A drone's motor stands on a flat plate above the end of its arm. Your part ties that plate to the arm.

Datum: your part's centre, on the arm's axis, which is 46 mm inboard of the motor's axis. The arm is a carbon tube, 35 mm outside with a 1.5 mm wall, ending 14 mm outboard of the datum. It has a 3 mm hole in its top wall at the datum. The plate's underside is 20.5 mm above the axis. It is 5 mm thick and has 4.5 mm holes at ±8 mm along the arm and ±22 mm across.

The motor lifts with up to 165 N and twists about its own axis with 6.7 N m. It must never turn on the arm, and must come off for repair. The pod leaves 54 mm of width, 14.5 mm inboard of the datum and 21 mm below the axis. 360 a year, used in the rain.

The tube must be gripped all round, because carbon crushes under a point load, and the grip must come undone. I use a split clamp, milled from a 6061 block and bored to 35 mm. It is 28 mm long, to end flush with the tube, and 53 mm wide, to pass the pod's opening.

The wall under the tube is 3 mm. One side is slit 1.5 mm wide, and two M4 screws from below draw it shut. They share their bores with two of the plate's screws, which enter from above, so no width is lost.

Thrust acts 46 mm out, so it tips the plate with 7.6 N m. Over the screws' 16 mm pitch that is about 240 N on each outer screw, and the lift itself adds 40 N, which is little for an M4.

Friction alone might creep. A 3 mm pin hole in the top wall lines up with the tube's hole, so a pin sets the motor upright and keeps it there.

The model, in CadQuery:

```python
"""Motor clamp."""

import math
import cadquery as cq

LEAD_IN = 0.5
CLEAR = {3: 3.4, 4: 4.5, 5: 5.5}
ARM_D = 35
CLOCK_PIN = 3
CLAMP_L = 28
CLAMP_W = 53
CLAMP_EAR = 9
CLAMP_THREAD = 8.2
CLAMP_SCREWS = [(x, y) for y in (22, -22) for x in (-8, 8)]
PINCH_SCREWS, PINCH_SEAT, PINCH_WELL = CLAMP_SCREWS[:2], -8.5, 7.5
MOUNT_Z = 20.5
SLIT = 1.5


def polar(radius, angle):
    return radius * math.cos(math.radians(angle)), radius * math.sin(math.radians(angle))


def clamp_body():
    half = CLAMP_W / 2
    touch = math.degrees(math.atan2(CLAMP_EAR, -half) + math.acos(MOUNT_Z / math.hypot(half, CLAMP_EAR)))
    corner = math.sqrt(MOUNT_Z**2 - CLAMP_EAR**2)
    return (
        cq.Workplane("YZ")
        .moveTo(half, MOUNT_Z)
        .lineTo(-half, MOUNT_Z)
        .lineTo(-half, CLAMP_EAR)
        .lineTo(*polar(MOUNT_Z, touch))
        .threePointArc((0, -MOUNT_Z), (corner, -CLAMP_EAR))
        .lineTo(half, -CLAMP_EAR)
        .close()
        .extrude(CLAMP_L / 2, both=True)
        .edges(cq.selectors.NearestToPointSelector((0, corner, -CLAMP_EAR)))
        .fillet(5.5)
    )


clamp = (
    clamp_body()
    .cut(cq.Workplane("YZ").circle(ARM_D / 2).extrude(CLAMP_L, both=True))
    .edges("%CIRCLE")
    .filter(lambda e: abs(e.radius() - ARM_D / 2) < 0.01)
    .chamfer(LEAD_IN)
    .cut(cq.Workplane("XY").box(2 * CLAMP_L, CLAMP_W, SLIT, centered=(True, False, True)))
)

top = cq.Workplane("XY", origin=(0, 0, MOUNT_Z))
middle = cq.Workplane("XY")
seat = cq.Workplane("XY", origin=(0, 0, PINCH_SEAT))

clamp = (
    clamp.copyWorkplane(top)
    .pushPoints(CLAMP_SCREWS)
    .hole(4, CLAMP_THREAD)
    .copyWorkplane(top)
    .pushPoints(PINCH_SCREWS)
    .hole(4)
    .copyWorkplane(middle)
    .pushPoints(PINCH_SCREWS)
    .hole(CLEAR[4], MOUNT_Z)
    .copyWorkplane(seat)
    .pushPoints(PINCH_SCREWS)
    .hole(PINCH_WELL, MOUNT_Z)
    .cut(cq.Workplane("XY").circle(CLOCK_PIN / 2).extrude(ARM_D))
)

result = clamp
```
